The right eye of a toy puppy glows from a lamp inside the head. Coordinates in mm: x to the back from the head's seam, y to the right, z up. 100,000 a year.

- Window in the face, as (y, z): (14, 40.5), (13.5, 51.5), (16.5, 59.5), (24.5, 61.5), (32, 56), (35.5, 46), (36, 34), (27.5, 32.5), (19.5, 35.5). Its edge lies 1 under the face's skin, which curves from about x -36 at the inner corner to -22 at the outer.
- The lamp's tip is at x -20, y 22, z 47; the light should look even and the lamp stay hidden.
- The face has a 4.4 mm boss for a 2.2 screw at y 6, z 47, ending at x -26.3.
- Behind the eye, two shelves of the rear shell begin at x 0.1, at z 39 and 47, from y 30.5 outward.
- It goes in from inside. A child's finger must not push it in.

An even glow needs a material that scatters light, so I choose milky ABS, 1.5 mm thick. The lens stands about 10 mm in front of the lamp, which helps to spread the spot.

Its outside follows the face, 1 mm under the skin, and its edge has 1° of draft, narrower toward the front. It slides into the window from behind with a small gap. The piece is hollow at the back, and the edge is trimmed where the face falls away.

The only boss lies beside the window, behind the face. A leg inside the lens carries a tab, 2 mm thick and 9.6 mm wide, across to it, with a 2.4 mm hole for the screw.

One screw on the inner side would let a finger tip the outer side inward. A thin upright strut, 0.8 mm thick at its tip and 1.0 mm at the lens, therefore runs back to x -0.1. It stands 0.2 mm off both shelves, so a push on the outer side goes into the rear shell and not into the tab.

A strut of 1.1 mm with 0.7° of draft a side would be 1.6 mm thick at its root, more than the lens's 1.5 mm wall, and would leave a sink mark on the front, which the light shows up. Mine has 0.25° of draft a side: over its 22 mm that gives 1.0 mm at the lens, two thirds of the wall. With so little draft, its slot in the mould must be polished along the draw. Left flat, so thin a strut would buckle at about 65 N while friction holds its tip on the shelves, but at about 8 N once the tip slips, and a child's finger can push with some 50 N. It is therefore folded lengthwise, from y 31 at its upper and lower edges to y 34 at mid-height, with the same thickness throughout. It meets both shelves at y 32, and bears about 100 N even with its tip free to slide.

CAD program (FreeCAD, mm):

```python
"""Right eye."""

import math
import FreeCAD as App
import Part
from FreeCAD import Vector

DRAFT = 1
CLEAR_D = 2.4
HEAD_OUTLINE = [(0, 78), (20.5, 74), (37.5, 59.5), (42.5, 38), (44, 13), (24, -2), (0, -2.5)]
FACE_DOME = (-38.5, 23, (2.4, 2.35, 2.9))
EYE_BROW = [(14, 40.5), (13.5, 51.5), (16.5, 59.5), (24.5, 61.5), (32, 56), (35.5, 46), (36, 34)]
EYE_LID = [(27.5, 32.5), (19.5, 35.5)]
EYE_DEPTH = 1
EYE_WALL = 1.5
EYE_RIM = 1.8
EYE_SCREW, EYE_TAB_X, EYE_TAB, EYE_TAB_WIDTH = (6, 47), -26.3, 2, 9.6
EYE_STRUT_Y, EYE_SHELVES = (31, 34), (39, 47)  # the rear shell backs each lens against a finger
EYE_STRUT, EYE_STRUT_DRAFT = 0.8, 0.25  # two thirds of the wall at the lens, against a sink mark


def sin(degrees):
    return math.sin(math.radians(degrees))


def cos(degrees):
    return math.cos(math.radians(degrees))


def tan(degrees):
    return math.tan(math.radians(degrees))


def spline(rows, knots=None, closed=False):
    """A smooth function through rows of numbers, one row at each knot."""
    count, width = len(rows), range(len(rows[0]))
    knots = knots or list(range(count + closed))
    steps = [b - a for a, b in zip(knots, knots[1:])]
    bend = [[0.0 for _ in width] for _ in rows]
    for _ in range(40):
        for i in range(count) if closed else range(1, count - 1):
            a, b, j = steps[i - 1], steps[i], (i + 1) % count
            bend[i] = [(6 * ((rows[j][k] - rows[i][k]) / b - (rows[i][k] - rows[i - 1][k]) / a) - a * bend[i - 1][k] - b * bend[j][k]) / (2 * (a + b)) for k in width]

    def at(t):
        i = min(max(sum(knot <= t for knot in knots) - 1, 0), len(steps) - 1)
        u, j = (t - knots[i]) / steps[i], (i + 1) % count
        return [(1 - u) * rows[i][k] + u * rows[j][k] + steps[i] ** 2 / 6 * (((1 - u) ** 3 - 1 + u) * bend[i][k] + (u ** 3 - u) * bend[j][k]) for k in width]
    return at


def along(points, count, closed=False):
    """count points on the spline through the given ones."""
    curve = spline(points, closed=closed)
    return [curve(k * (len(points) / count if closed else (len(points) - 1) / (count - 1))) for k in range(count)]


def symmetric(half):
    return [*half, *((-u, v) for u, v in half[-2:0:-1])]


def grown(outline, by):
    """A closed outline, moved outward."""
    turn = math.copysign(1, sum(a[0] * b[1] - a[1] * b[0] for a, b in zip(outline, [*outline[1:], outline[0]])))
    out = []
    for a, b, c in zip([outline[-1], *outline], outline, [*outline[1:], outline[0]]):
        p, q = (Vector(n[1] - m[1], m[0] - n[0], 0).normalize() * turn for m, n in ((a, b), (b, c)))
        move = (p + q) * (by / (1 + p.dot(q)))
        out.append((b[0] + move.x, b[1] + move.y))
    return out


def round_about(top_side_bottom, angle):
    top, side, bottom = top_side_bottom
    return (top + bottom) / 4 + side / 2 + (top - bottom) / 2 * cos(angle) + ((top + bottom) / 4 - side / 2) * cos(2 * angle)


def spline_edge(points, periodic=False):
    curve = Part.BSplineCurve()
    curve.interpolate(Points=points, PeriodicFlag=periodic, Parameters=[float(k) for k in range(len(points) + periodic)])
    return curve.toShape()


def loft(wires, ruled=False):
    return Part.makeLoft(wires, True, ruled, False, 8)


def skin(rings, count):
    """A smooth solid through rings of points; the first and the last are flat. The loft takes count rings at even steps."""
    run = [0]
    for a, b in zip(rings, rings[1:]):
        run.append(run[-1] + sum((p - q).Length for p, q in zip(a, b)))
    curve = spline([[c for p in ring for c in (p.x, p.y, p.z)] for ring in rings], run)
    rows = [curve(run[-1] * i / (count - 1)) for i in range(count)]
    rings = [[Vector(*row[k:k + 3]) for k in range(0, len(row), 3)] for row in rows]
    return loft([Part.Wire([spline_edge(ring, True)]) for ring in rings])


def slab(outline, root, tip, draft=DRAFT):
    """A rib or pocket along x, with this outline at its tip and wider toward its root."""
    ends = ((grown(outline, abs(tip - root) * tan(draft)), root), (outline, tip))
    return loft([Part.makePolygon([Vector(x, y, z) for y, z in shape], True) for shape, x in ends], ruled=True)


def oblong(u0, u1, v0, v1):
    return [(u0, v0), (u1, v0), (u1, v1), (u0, v1)]


def only(shape):
    """The main solid of a boolean's result."""
    return max(shape.Solids, key=lambda solid: solid.Volume)


def head_outline(wall, count):
    return grown(along(symmetric(HEAD_OUTLINE), 144, closed=True), -wall)[::144 // count]


def head_form(dome, wall=0.0):
    """The front or the back of the head, from the seam to the apex."""
    depth, apex, fullness = dome
    depth -= math.copysign(wall, depth)
    outline = head_outline(wall, 36)
    rings = []
    for rise in (sin(88 * i / 23) for i in range(24)):
        ring = []
        for k, (y, z) in enumerate(outline):
            n = round_about(fullness, 10 * k)
            size = (1 - rise ** n) ** (1 / n) * (1 - 0.012 * rise)
            ring.append(Vector(depth * rise, y * size, apex + (z - apex) * size))
        rings.append(ring[18:] + ring[:18])
    return skin(rings, 20)


def on_face(y, z, wall=0.0):
    """The point of the face, or of a layer under it, at y and z."""
    depth, apex, fullness = FACE_DOME
    edge = [(math.atan2(abs(u), v - apex), math.hypot(u, v - apex)) for u, v in head_outline(wall, 144)[:73]]
    angle = math.atan2(abs(y), z - apex)
    k = min(sum(a <= angle for a, _ in edge) - 1, 71)
    part = (angle - edge[k][0]) / (edge[k + 1][0] - edge[k][0])
    size, n = math.hypot(y, z - apex) / (edge[k][1] + part * (edge[k + 1][1] - edge[k][1])), round_about(fullness, 2.5 * (k + part))
    rise = 1
    for _ in range(5):
        rise = (1 - (size / (1 - 0.012 * rise)) ** n) ** (1 / n)
    return Vector((depth + wall) * rise, y, z)


def eye_outline(by=0.0):
    """The brow and the lid of the right eye, moved outward."""
    outline = grown([*along(EYE_BROW, 19), *along([EYE_BROW[-1], *EYE_LID, EYE_BROW[0]], 10)[1:-1]], by)
    return outline[:19], [*outline[18:], outline[0]]


def eye_wire(by, x):
    return Part.Wire([spline_edge([Vector(x, y, z) for y, z in line]) for line in eye_outline(by)])


def eye_blank():
    """The right lens's outline, drawn through the face with draft."""
    return loft([eye_wire((x + 20) * tan(DRAFT) - 0.1, x) for x in (-45, -10)], ruled=True)


EYE_LEG_Y = EYE_BROW[1][0]

(y, z), half = EYE_SCREW, EYE_TAB_WIDTH / 2
eye = eye_blank().common(head_form(FACE_DOME, EYE_DEPTH))

# hollow behind, but for a leg that carries the screw's tab
leg = slab(oblong(y, EYE_LEG_Y + 1.8, z - half - 0.2, z + half + 0.2), -40, EYE_TAB_X + EYE_TAB)
eye = eye.cut(head_form(FACE_DOME, EYE_DEPTH + EYE_WALL).cut(leg))

# the rim is cut square where the face falls away
rim = []
for at, outer, inner in zip(*(eye_outline(by)[0][5:] for by in (0, 1.5, -2))):
    x = on_face(*at, EYE_DEPTH).x + EYE_RIM
    rim.append(Part.makePolygon([Vector(x, *outer), Vector(x, *inner), Vector(-10, *inner), Vector(-10, *outer)], True))
eye = eye.cut(loft(rim))

# the tab is drawn about the screw's axis, then turned to face along x
reach = EYE_LEG_Y + 0.8 - y
outline = [(0, -2.6), (6, -half), (reach, -half), (reach, half), (6, half), (0, 2.6)]
arm = Part.Face(Part.makePolygon([Vector(u, v, 0) for u, v in outline], True)).extrude(Vector(0, 0, EYE_TAB))
tab = Part.makeCylinder(2.8, EYE_TAB).fuse(arm).cut(Part.makeCylinder(CLEAR_D / 2, EYE_TAB)).removeSplitter()
tab.Placement = App.Placement(Vector(EYE_TAB_X, y, z), App.Rotation(Vector(1, 1, 1), 120))
eye = eye.fuse(tab)

# the strut is folded lengthwise at mid-height, so that it doesn't buckle
(edge, fold), low, high = EYE_STRUT_Y, EYE_SHELVES[0] - 2, EYE_SHELVES[1] + 2
line = [(edge, low), (fold, (low + high) / 2), (edge, high)]
beside = EYE_STRUT / 2 / math.cos(math.atan2(fold - edge, (high - low) / 2))
strut = [(u - beside, v) for u, v in line] + [(u + beside, v) for u, v in line[::-1]]
eye = eye.fuse(slab(strut, -30, -0.1, EYE_STRUT_DRAFT).common(head_form(FACE_DOME, EYE_DEPTH + 0.5)))

result = only(eye.removeSplitter())
Part.show(result)
```
